- Round head housing of an indoor robot; it nods 15° each way, with a stop at 15.7°, and turns 90° each way on an upright shaft through the datum.
- Datum: centre of the tilt axis; x sideways, y to the rear, z up, mm.
- Below: a fixed cup of radius 114.5 outside, and inside a finger shield of radius 109.2, which turns with the head but doesn't nod. Neither may touch.
- A 25 mm shaft comes up through the bottom; its 46 mm flange must pass at assembly.
- Tilt brackets: seats at z −45, M3 at (±70, ±14); they enter from above, 154 wide.
- Camera: lens 14 across, axis at z −6, front at y −87.5; its bracket sits at z −27, M3 at (±11, −56).
- Screen frame: on a plane sloped 23° to the front, M3 at ±75 by ±59, seats 46 from the centre.
- Side covers: M3 seats at x ±82, two a side at radius 59, 5° and 17° below level toward the rear, with tongues between radii 52 and 66.
- Load: 0.9 kg head, 6 N m from the servo.
- 15 a year.

For the gaps to stay even while it both nods and turns, the bowl must be a sphere about the point where the two axes meet. Cup and shield leave 5.3 mm: a 3 mm wall with its outside at radius 113 has 1.5 mm outside and 0.8 mm inside.

With seats pointing four ways inside a closed form, it is printed in PA12; the powder leaves by the opening under the screen.

The shaft needs a slot. At the stop its edge reaches 113 x sin(15.7° + 6.4°) = 42.4 mm from the middle, so the slot is 86 mm long and 28 wide. A 48 mm round in its middle lets the flange through.

The top opening is 157 mm wide for the brackets. Ledges, a camera shelf and bosses grow from the wall and take M3 inserts. A funnel in front leads to a 30 x 22 mm window, so the shell doesn't crop the picture. Over it the brow is solid, because its rounded edge would leave no wall there.

The model, in build123d:

```python
"""Head bowl."""

import math
from build123d import *

WALL = 3
HEAD_R = 113
HEAD_FLAT = 90
BROW_H, RIM_H, RIM_R = 15, 34, 10  # the bowl's top: level in front, parallel to the screen behind
GROOVE_R, BAND_R, GROOVE_X, GROOVE_END, DISC_BLEND = (52, 66), 72, 82, -9, 2.5
SIDE_HOLE_D, SIDE_HOLE_AT = 11, (13, -18)
LENS_Y, LENS_Z, LENS_W, LENS_H, SCOOP_BLEND = -88, -6, 30, 22, 4
BROW_CORE = (48, 7)  # width and height of the solid stretch over the lens
SCREEN_SLOPE = 23
BEZEL_SCREW_X, BEZEL_SCREW_Y, BEZEL_SEAT = 75, 59, 46
EAR_SCREW_R, EAR_SCREW_ANGLES = 59, (-5, -17)
PAN_BORE = 25
PAN_FLANGE = (46, 6)
HEAD_SLOT = (86, PAN_BORE + 3)
YOKE_W = 44
CHEEK_DROP = 45
CHEEK_END = 77
CHEEK_SCREW = (70, 14)
CAMERA_SHELF = -27
CAMERA_SCREW = (11, -56)
INSERT_L = 6  # heat-set inserts: the hole is 1 over the thread and 2 deeper than the insert
SIDES = (-1, 1)
UNDER = (Align.CENTER, Align.CENTER, Align.MAX)
CUT = Mode.SUBTRACT
UP = (0, 0, 1)
SCREEN = Plane.XY.rotated((SCREEN_SLOPE, 0, 0))  # through the head's centre, parallel to the screen


def polar(r, angle):
    return r * math.cos(math.radians(angle)), r * math.sin(math.radians(angle))


def corners(width, depth, x=0, y=0):
    return [(x + i * width / 2, y + j * depth / 2) for i in SIDES for j in SIDES]


def facing(point, way=UP):
    """A place whose z axis points that way."""
    return Location(Plane(origin=point, z_dir=way))


def level(spots, z, way=UP):
    return [facing((x, y, z), way) for x, y in spots]


def holes(places, d, depth):
    """Flat-bottomed holes into the part being built, each down from its place."""
    with Locations(*places):
        Cylinder(d / 2, depth, align=UNDER, mode=CUT)


def bosses(places, d, height):
    with Locations(*places):
        Cylinder(d / 2, height, align=UNDER)


def insert_holes(places, thread):
    holes(places, thread + 1, INSERT_L + 2)


def sector(radii, start, end):
    with BuildSketch() as s:
        with BuildLine():
            arcs = [CenterArc((0, 0), r, start, end - start) for r in radii]
            Line(arcs[0] @ 0, arcs[1] @ 0)
            Line(arcs[0] @ 1, arcs[1] @ 1)
        make_face()
    return s.sketch


CHEEK_SEATS = level(corners(2 * CHEEK_SCREW[0], 2 * CHEEK_SCREW[1]), -CHEEK_DROP)
CAMERA_SEATS = level([(s * CAMERA_SCREW[0], CAMERA_SCREW[1]) for s in SIDES], CAMERA_SHELF)
BEZEL_SEATS = [SCREEN.location * Pos(x, y, BEZEL_SEAT) for x, y in corners(2 * BEZEL_SCREW_X, 2 * BEZEL_SCREW_Y)]
EAR_SEATS = [facing((s * GROOVE_X, *polar(EAR_SCREW_R, a)), (s, 0, 0)) for s in SIDES for a in EAR_SCREW_ANGLES]


def bowl_body(wall=0):
    """A sphere with a flat at each side, cut off under the screen, its edges rounded."""
    top, rim = BROW_H - wall, RIM_H - wall
    slope = math.radians(SCREEN_SLOPE)
    kink, reach = (top * math.cos(slope) - rim) / math.sin(slope), HEAD_R + 10
    with BuildPart() as p:
        with BuildSketch() as half:
            Circle(HEAD_R - wall)
            Rectangle(2 * (HEAD_FLAT - wall), reach, align=(Align.CENTER, Align.MIN), mode=Mode.INTERSECT)
            fillet(half.vertices().filter_by(lambda v: v.Y > 1 and abs(v.X) > 1), 16 - wall)
        revolve(axis=Axis.X)
        with BuildSketch(Plane.YZ) as above:
            Polygon((-reach, top), (kink, top), (reach, top + (reach - kink) * math.tan(slope)), (reach, reach), (-reach, reach), align=None)
            fillet(above.vertices().sort_by_distance((kink, top, 0))[0], 50 + wall)
        extrude(amount=reach, both=True, mode=CUT)
        crown = p.faces().filter_by(lambda f: abs(f.center().X) < 1 and f.center().Z > top - 1 and f.normal_at().Z > 0.85 and f.geom_type != GeomType.SPHERE)
        edges = [e for f in crown for e in f.edges()]
        fillet([e for e in edges if sum(e.is_same(o) for o in edges) == 1], RIM_R - wall)
    return p.part


def scoop(wall=0):
    """The funnel in front of the camera."""
    with BuildPart() as p:
        with BuildSketch(Plane.XZ.offset(-LENS_Y - wall)):
            with Locations((0, LENS_Z)):
                Ellipse(LENS_W / 2 + 4 + wall, LENS_H / 2 + 3 + wall)
        with BuildSketch(Plane.XZ.offset(HEAD_R + 3)):
            with Locations((0, LENS_Z - 5)):
                Ellipse(41 + 1.5 * wall, 26 + 1.3 * wall)
        loft()
    return p.part


def groove(grow=0):
    """The U round each side's disc, seen along x."""
    with BuildSketch() as s:
        add(sector((GROOVE_R[0] - grow, GROOVE_R[1] + grow), -180, 31 + grow))
        with Locations((0, GROOVE_END + grow)):
            Rectangle(HEAD_R, HEAD_R, align=(Align.MAX, Align.MIN), mode=CUT)
    return s.sketch


with BuildPart() as room:
    add(bowl_body(WALL))
    add(scoop(WALL), mode=CUT)
    with Locations((0, LENS_Y + WALL, BROW_H)):  # the brow is solid behind its rounded edge
        Box(BROW_CORE[0], HEAD_R, BROW_CORE[1], align=(Align.CENTER, Align.MAX, Align.MAX), mode=CUT)
    for s in SIDES:
        extrude(Plane.YZ.offset(s * (GROOVE_X - WALL)) * groove(WALL), 20, dir=(s, 0, 0), mode=CUT)
        with Locations((s * (CHEEK_SCREW[0] + 10), 0, -CHEEK_DROP)):  # ledge for the cheek
            Box(34, YOKE_W, 10, align=UNDER, mode=CUT)
    holes(EAR_SEATS, 9, 10)
    holes(BEZEL_SEATS, 9, 22)
    with Locations((0, CAMERA_SCREW[1] + 7, CAMERA_SHELF)):  # shelf for the camera
        Box(2 * CAMERA_SCREW[0] + 12, 70, 4, align=(Align.CENTER, Align.MAX, Align.MAX), mode=CUT)
    holes(CAMERA_SEATS, 9, 10)
with BuildPart() as p:
    add(bowl_body())
    add(scoop(), mode=CUT)
    fillet(p.edges(Select.LAST).filter_by(lambda e: e.center().Y < LENS_Y - 15), SCOOP_BLEND)
    for s in SIDES:  # raised U-shaped band
        with BuildSketch(Plane.XY.rotated((-GROOVE_END, 0, 0))):
            with Locations((s * (HEAD_FLAT - 5), -BAND_R + 4)):
                RectangleRounded(9, 8, 2.5)
        revolve(axis=Axis.X, revolution_arc=180)
    add(room.part, mode=CUT)
    with BuildSketch(Plane.XZ.offset(-LENS_Y + 1)):
        with Locations((0, LENS_Z)):
            RectangleRounded(LENS_W, LENS_H, 8)
    extrude(amount=-WALL - 2, mode=CUT)
    for s in SIDES:
        extrude(Plane.YZ.offset(s * GROOVE_X) * groove(), 20, dir=(s, 0, 0), mode=CUT)
        holes([facing((s * HEAD_FLAT, *SIDE_HOLE_AT), (s, 0, 0))], SIDE_HOLE_D, WALL + 1)
    fillet(p.edges().filter_by(lambda e: abs(e.center().X) > HEAD_FLAT - 0.1 and all(abs(math.hypot((e @ t).Y, (e @ t).Z) - GROOVE_R[0]) < 0.01 for t in (0, 0.5, 1))), DISC_BLEND)
    with BuildSketch(SCREEN.offset(RIM_H - 6)):  # opening under the screen
        RectangleRounded(2 * CHEEK_END + 3, 2 * BEZEL_SCREW_Y, 4)
        with Locations(*corners(2 * BEZEL_SCREW_X, 2 * BEZEL_SCREW_Y)):
            Circle(9, mode=CUT)
    extrude(amount=30, mode=CUT)
    bosses(BEZEL_SEATS, 8.4, BEZEL_SEAT - RIM_H + 1)
    with BuildSketch(Plane.XY.offset(-HEAD_R)):  # slot for the pan shaft, and the way in for its flange
        SlotOverall(*HEAD_SLOT, rotation=90)
        Circle(PAN_FLANGE[0] / 2 + 1)
    extrude(amount=20, mode=CUT)
    insert_holes(CHEEK_SEATS + CAMERA_SEATS + BEZEL_SEATS + EAR_SEATS, 3)

result = p.part
```
